- The turning face at the end of a robot arm that tools bolt to.
- Datum: the tool face; depths run back from it.
- Tool side: eight M5 on a 62 mm circle, the first at 22.5°, and two 4 mm pins on that circle at 0° and 135°.
- Arm side: a reducer output, 52 mm across, with its face 11 mm back and six M4 threads, 8 mm deep, on a 40 mm circle. Fixed parts round it come up to 15 mm back.
- A lip seal for a 72 mm shaft sits from 3 to 10 mm back.
- A plastic hose sleeve, 19.5 mm outside, runs through the middle; its collar, 23.6 × 2.8 mm, must not stand proud.
- Load 6 kg, 150 mm ahead and 100 mm off axis; 16 N m peak torque. Overspray in front.
- The roll's zero position must be visible, against two ticks on the fixed housing at 180°, 6 mm apart.
- 200 a year.

The seal's lip fixes the outside at 72 mm and asks for a hard-wearing surface, so the flange is turned from C45, a steel that can be hardened. The rim also leaves 2.5 mm outside the M5 threads. Turning alone won't do under the lip: untreated C45 has about 200 HB, and a lip with overspray in front needs 45 HRC, about 420 HB, and no spiral marks. So the rim is induction-hardened to at least 45 HRC from 4 to 11 mm back, 1 mm deep, before the holes are drilled, and then plunge-ground to 72 mm at Ra 0.2 to 0.8 µm. That leaves 1.5 mm of softer steel between the hard skin and the M5 threads.

The flange is 14 mm thick, 1 mm clear of the fixed parts behind. It reaches 3 mm over the reducer's output, which centres it. The M5 threads are 10 mm deep, and their drill points leave 1.6 mm of floor, so no paint gets through to the reducer. The M4 screws are sunk 5 mm below the tool face and grip 6 mm.

The middle is bored 19.5 mm for the sleeve, with a 24 mm recess, 3 mm deep, for its collar. Pins at 0° and 135° let a tool on one way only. A small drilled point on the rim at 180°, 1.5 mm behind the face and ahead of the seal, marks zero when it stands between the ticks. The flange is blackened last, after grinding.

CAD program (CadQuery, mm):

```python
"""Tool flange. The tool face lies at z = 96 and looks along +z; depths run back from it, toward z = 0."""

import math
import cadquery as cq

LEAD_IN = 0.5
DRILL_POINT = 140
PITCH = {5: 0.8}
TAP_DRILL = {5: 4.2}
CLEARANCE = {4: 4.5}


def polar(radius, angle):
    return radius * math.cos(math.radians(angle)), radius * math.sin(math.radians(angle))


def lathe(profile):
    """A round piece about Z from its half section of (r, z)."""
    return cq.Workplane("XZ").polyline(profile).close().revolve(360, (0, 0), (0, 1))


J6_FACE = 69
TOOL_FACE = 96
J6_SEAL = (72, 84, 7)
J6_OUTPUT_FACE = J6_FACE + 16
J6_SLEEVE_D = 19.5
TOOL_DOWELS = [polar(31, angle) for angle in (0, 135)]  # not opposite: the tool fits one way only

bore = J6_SLEEVE_D / 2
rim = J6_SEAL[0] / 2
back = J6_OUTPUT_FACE - 3
seat = TOOL_FACE - 3
cone = 1 / math.tan(math.radians(DRILL_POINT / 2))

# The seal's lip runs on the rim: induction-hardened to at least 45 HRC from 4 to 11 back, 1 deep, then plunge-ground to size
flange = lathe([
    (bore, J6_OUTPUT_FACE + LEAD_IN),
    (bore + LEAD_IN, J6_OUTPUT_FACE),
    (26, J6_OUTPUT_FACE),
    (26, back + LEAD_IN),
    (26 + LEAD_IN, back),
    (rim - 1, back),
    (rim, back + 1),
    (rim, TOOL_FACE - LEAD_IN),
    (rim - LEAD_IN, TOOL_FACE),
    (12, TOOL_FACE),
    (12, seat),
    (bore + LEAD_IN, seat),
    (bore, seat - LEAD_IN),
])

# Flange screws, M4 with sunk heads
flange = (
    flange.copyWorkplane(cq.Workplane("XY", origin=(0, 0, TOOL_FACE)))
    .polarArray(40 / 2, 0, 360, 6)
    .cboreHole(CLEARANCE[4], 8, 5)
)

# Blind M5 taps for the tool screws
core = TAP_DRILL[5] / 2
floor = -10 - 2 * PITCH[5]
tap = lathe([(0, 0), (5 / 2, 0), (5 / 2, -10), (core, -10), (core, floor), (0, floor - core * cone)]).val()
taps = (
    cq.Workplane("XY", origin=(0, 0, TOOL_FACE))
    .polarArray(62 / 2, 22.5, 360, 8)
    .eachpoint(lambda loc: tap.moved(loc), useLocalCoordinates=True)
)
for tool in taps.vals():
    flange = flange.cut(cq.Workplane(obj=tool))

# Dowel holes
dowel = lathe([(0, 0), (2, 0), (2, -6), (2 - 0.04, -6.6), (0, -6.6 - 2 * cone)])
for x, y in TOOL_DOWELS:
    flange = flange.cut(dowel.translate((x, y, TOOL_FACE)))

# Drill point on the rim
point = (
    cq.Workplane("XZ", origin=(-rim, 0, TOOL_FACE - 1.5))
    .polyline([(0, 0), (0, 0.75), (0.3, 0.75), (0.3 + 0.75 * cone, 0)])
    .close()
    .revolve(360, (0, 0), (1, 0))
)

result = flange.cut(point)
```
